A thin perforated sheet, on which a robot presses small lattices together, needs a solid bed beneath it. The sheet is 96 × 78 and must lie 21 above the machine's table to suit the tool's stroke.

Origin: centre of the underside. The table offers two 4 mm dowels at (±34, 0), standing 4.8 high, and M3 screws from below at (±42, ±17), reaching 10 up. The sheet is held by M4 screws at x = ±43, y = 0 and ±33.5, which reach 9.7 below the sheet.

Tool pins of 1.6 diameter come through the sheet at any point of a 6 mm grid, 11 along x by 9 along y, centred. They end 2.7 below it and must touch nothing. Any one site may be pressed with 32 N. The block travels with the table. From the centre, 54 are free to the right and 46 to the front. Build one a year.

The sheet must be backed at every site, so this is a full block, 96 × 78 × 21, and not a frame. Acetal is stiff enough for 32 N on one site, machines cleanly and takes threads directly. The block weighs about 0.22 kg, roughly half of what aluminium would, and it moves with the table.

It is milled: both faces parallel first, since the sheet takes its level from them, then the pin grid and sheet threads in one set-up.

Under each of the 99 sites is a hole 2.4 wide and 3.5 deep. That leaves 0.4 round a pin and 0.8 below it, so the sheet alone guides the pins. The holes stay shallow to keep the support solid.

The dowel holes are 4.03 wide and 8 deep, a sliding fit with room above the pins. All screw holes are 13 deep, past the screws' ends, and those from above and below stand at different places, so none meet. The corners have a radius of 2.

The part in FreeCAD (millimetres):

```python
"""Build block."""

import FreeCAD as App
import Part
from FreeCAD import Vector

BUILD_SIZE = (96, 78)
BUILD_H = 21
BUILD_R = 2
SHEET_SCREWS = [(x, y) for x in (-43, 43) for y in (-33.5, 0, 33.5)]
BUILD_SCREWS = [(x, y) for x in (-42, 42) for y in (-17, 17)]  # from below
BED_DOWEL_D, BED_DOWEL_L, BED_DOWEL_X = 4, 16, (-34, 34)  # the table's dowels, 16 long, of which 4.8 stands above it
BED_DOWEL_FIT = BED_DOWEL_D + 0.03
GRID = 6
GRID_COUNT = (11, 9)
PIN_ROOM_D = 2.4
UP = Vector(0, 0, 1)
DOWN = Vector(0, 0, -1)


def rods(points, way, d, length):
    return [Part.makeCylinder(d / 2, length, Vector(*p), way) for p in points]


def holes(shape, points, way, d, depth):
    return shape.cut(rods(points, way, d, depth))


def level(points, z):
    return [(x, y, z) for x, y in points]


width, depth = BUILD_SIZE
body = Part.makeBox(width, depth, BUILD_H, Vector(-width / 2, -depth / 2, 0))
uprights = [e for e in body.Edges if e.BoundBox.ZLength > BUILD_H / 2]
body = body.makeFillet(BUILD_R, uprights)
body = holes(body, level(SHEET_SCREWS, BUILD_H), DOWN, 4, 13)
body = holes(body, level(BUILD_SCREWS, 0), UP, 3, 13)
body = holes(body, [(x, 0, 0) for x in BED_DOWEL_X], UP, BED_DOWEL_FIT, BED_DOWEL_L / 2)
columns, rows = GRID_COUNT
grid = [
    ((i - (columns - 1) / 2) * GRID, (j - (rows - 1) / 2) * GRID)
    for i in range(columns)
    for j in range(rows)
]
body = holes(body, level(grid, BUILD_H), DOWN, PIN_ROOM_D, 3.5)  # room for the tool's pins under each hole of the sheet

result = body
Part.show(result)
```
